Two of these per gripper, 1,200 a year, each carry a finger 8.1 mm outwards in coolant, under 22.5 N m or a 750 N cross pull; x counts from the gripper's centre, closed, and heights from the jaw's axis. The body guides it up to x 19.5 in three slots a side, 2 mm high, 5.3 apart and 21 across, beside a channel 15 wide with its roof at height 10.5, and beyond that in a 22 mm bore (coating takes 0.025 of each) with a seal of 21.34 inside diameter at x 40.7. A wedge 10.5 wide, its flank 42° from vertical through x 0.5 at height −3, drives it by side grooves 4 high that leave a 4 mm web with 0.5 mm root radii, and wings 3.5 thick beyond; the finger meets it at x 44 with two M4 screws 12 apart and 6 mm sleeves entering 2.5, and a 5 x 5 magnet must face a switch beside it at height 0.5.

A round barrel suits a bought ring seal, and teeth in the slots keep it from turning. One piece of stainless 420 does both: turned, milled, hardened, and ground on barrel and teeth.

The barrel is 21.94 mm and the teeth 1.94 mm thick, 0.06 mm under bore and slots before coating. The teeth are turned to 21.2 mm, so they pass the seal without touching it if the jaw is held central. That leaves 0.07 mm a side, and the bore lets them stray 0.4 mm, so all edges at 21.2 mm, on the teeth, round the T-slot's mouth and at the foot of the barrel's ramp, sharp as drawn, must be rounded by 0.2 mm before the jaw is fitted. A 20° ramp then leads the barrel in.

The slanted T-slot is milled before hardening, since no grinding wheel reaches under its lips. They are 3.88 mm thick for the 4 mm grooves, with a 5.2 mm throat for the web.

A 14 mm neck between teeth and barrel gives room for the magnet. It stands in a shallow seat and ends 10.1 mm from the axis, inside the seal's diameter. Its rim reaches 10.54 mm, so it too clears the seal, by 0.13 mm, only if the jaw is held central, and the magnet must be bought with a rounded rim.

The end face has two M4 threads, 10 mm deep, in 6 mm sleeve seats.

The model, in CadQuery:

```python
"""Base jaw, from its axis at the inner end, 0.5 from the gripper's centre; GROOVE_Z, JAW_Z and WEDGE_Z count from the body's underside."""

from math import cos, radians, sin, tan
import cadquery as cq

TAP_DRILL = {3: 2.5, 4: 3.3, 5: 4.2, 6: 5.0}
DRILL_POINT = 140
FINE_EDGE = 0.2
GROOVE_Z = 14
OVERRUN = 1
RAMP_ANGLE = 20
JAW_Z = 13.5
RIB_X = 19.5
CORE_W = 15
GUIDE_W = 21
TOOTH_T = 2
TOOTH_PITCH = 5.3
TEETH = 3
JAW_BORE_D = 22
PLAY, SIDE_PLAY = 0.06, 0.08  # hard anodising takes 0.025 of each
HOOK_PLAY = 0.12
ROOM = 0.2
WEDGE_ANGLE = 42  # from the vertical
WEDGE_W = 10.5
WEDGE_Z = 10.5
TIP_X = 0.5
WEB_W, HOOK_T, WING_T, ROOT_R = 4, 4, 3.5, 0.5
SIN, COS = sin(radians(WEDGE_ANGLE)), cos(radians(WEDGE_ANGLE))
JAW_X, FACE_X = 0.5, 44
TEETH_D, NECK_D, NECK_L, NECK_R = 21.2, 14, 6, 1  # the teeth pass the jaw seal without touching it if held central
TOOTH_RAMP, TOOTH_RAMP_L, END_BEVEL = 0.3, 0.8, 0.5
MAGNET_HOLE_D = 5.1
MAGNET_SEAT_Y = 5.1
JAW_L, TEETH_L = FACE_X - JAW_X, RIB_X - JAW_X
JAW_W, JAW_CORE_W, BARREL_D = GUIDE_W - SIDE_PLAY, CORE_W - 2 * ROOT_R, JAW_BORE_D - PLAY
GAP_W = TOOTH_PITCH - TOOTH_T + PLAY
BARREL_X, MAGNET_X = TEETH_L + NECK_L, TEETH_L + NECK_L / 2
BARREL_RAMP_L = (BARREL_D - TEETH_D) / 2 / tan(radians(RAMP_ANGLE))
SLOT_W, THROAT_W, SLOT_FLOOR = WEDGE_W + 2 * ROOM, WEB_W + 2 * ROOT_R + ROOM, HOOK_T + WING_T + 2 * ROOM
SLOT_AT = (TIP_X - JAW_X, 0, WEDGE_Z - JAW_Z)
FINGER_PITCH = 12
FINGER_THREAD, FINGER_DRILL = 10, 12
SLEEVE_D = 6
SLEEVE_SEAT = 2.5
SIDES = (1, -1)
GAP_LEVELS = [(n - TEETH / 2) * TOOTH_PITCH for n in range(TEETH + 1)]


def point_of(d):
    """Height of a drill's point."""
    return d / 2 / tan(radians(DRILL_POINT / 2))


def slope_plane(at, side=1):
    """Square to a wing: x across the wedge, y from the V's flank out through the wing, z up the slope."""
    return cq.Plane(origin=at, xDir=(0, -side, 0), normal=(side * SIN, 0, COS))


def gap_outline(z):
    """A gap between the jaw's teeth seen from the front, as (x, z) corners; it flares at the inner end, and runs out into the neck."""
    half, flare = GAP_W / 2, TOOTH_RAMP / TOOTH_RAMP_L
    side = [(-OVERRUN, half + TOOTH_RAMP + OVERRUN * flare), (TOOTH_RAMP_L, half), (BARREL_X - OVERRUN, half)]
    return [(x, z - w) for x, w in side] + [(x, z + w) for x, w in reversed(side)]


teeth, neck, r = TEETH_D / 2, NECK_D / 2, BARREL_D / 2

# Turned blank, with a ramp that leads the barrel through its seal
jaw = (
    cq.Workplane("XZ")
    .moveTo(0, 0)
    .lineTo(0, teeth - END_BEVEL)
    .lineTo(END_BEVEL, teeth)
    .lineTo(TEETH_L, teeth)
    .lineTo(TEETH_L, neck + NECK_R)
    .tangentArcPoint((NECK_R, -NECK_R))
    .lineTo(BARREL_X - NECK_R, neck)
    .tangentArcPoint((NECK_R, NECK_R))
    .lineTo(BARREL_X, teeth)
    .lineTo(BARREL_X + BARREL_RAMP_L, r)
    .lineTo(JAW_L - FINE_EDGE, r)
    .lineTo(JAW_L, r - FINE_EDGE)
    .lineTo(JAW_L, 0)
    .close()
    .revolve(360, (0, 0), (1, 0))
)

# Four gaps leave three teeth a side; the flat tips of the middle ones guide the jaw sideways
gaps = cq.Workplane("XZ", origin=(0, -JAW_CORE_W / 2, 0))
for z in GAP_LEVELS:
    gaps = gaps.polyline(gap_outline(z)).close()
gaps = gaps.extrude(r).faces(">Y").edges().fillet(ROOT_R)
jaw = jaw.cut(gaps).cut(gaps.mirror("XZ", (0, 0, 0)))
tips = (
    cq.Workplane("YZ")
    .pushPoints([(j * JAW_W, 0) for j in SIDES])
    .rect(JAW_W, TOOTH_PITCH)
    .extrude(MAGNET_X)
)
jaw = jaw.cut(tips)

# Slanted T-slot: room for the V, throat between the lips, room for the wing
# It is milled to size before hardening in place of a wire cut after it, and the cutter leaves its roots sharp
lips = (
    cq.Workplane(slope_plane(SLOT_AT))
    .pushPoints([(j * SLOT_W / 2, HOOK_T / 2) for j in SIDES])
    .rect(SLOT_W - THROAT_W, HOOK_T - HOOK_PLAY)
    .extrude(JAW_L, both=True)
)
slot = (
    cq.Workplane(slope_plane(SLOT_AT))
    .center(0, SLOT_FLOOR - JAW_L / 2)
    .rect(SLOT_W, JAW_L)
    .extrude(JAW_L, both=True)
    .cut(lips)
)
jaw = jaw.cut(slot)

finger_hole = (
    cq.Workplane("XZ")
    .polyline([
        (0, 0),
        (0, SLEEVE_D / 2 + FINE_EDGE),
        (-FINE_EDGE, SLEEVE_D / 2),
        (-SLEEVE_SEAT, SLEEVE_D / 2),
        (-SLEEVE_SEAT, 4 / 2),
        (-FINGER_THREAD, 4 / 2),
        (-FINGER_THREAD, TAP_DRILL[4] / 2),
        (-FINGER_DRILL, TAP_DRILL[4] / 2),
        (-FINGER_DRILL - point_of(TAP_DRILL[4]), 0),
    ])
    .close()
    .revolve(360, (0, 0), (1, 0))
)
for i in SIDES:
    jaw = jaw.cut(finger_hole.translate((JAW_L, 0, i * FINGER_PITCH / 2)))

# The magnet stands out of a shallow seat in the neck: the steel backs its inner pole and stays clear of the outer one
magnet_hole = (
    cq.Workplane("XZ", origin=(MAGNET_X, -MAGNET_SEAT_Y, GROOVE_Z - JAW_Z))
    .circle(MAGNET_HOLE_D / 2)
    .extrude(r - MAGNET_SEAT_Y)
)
jaw = jaw.cut(magnet_hole)

result = jaw
```
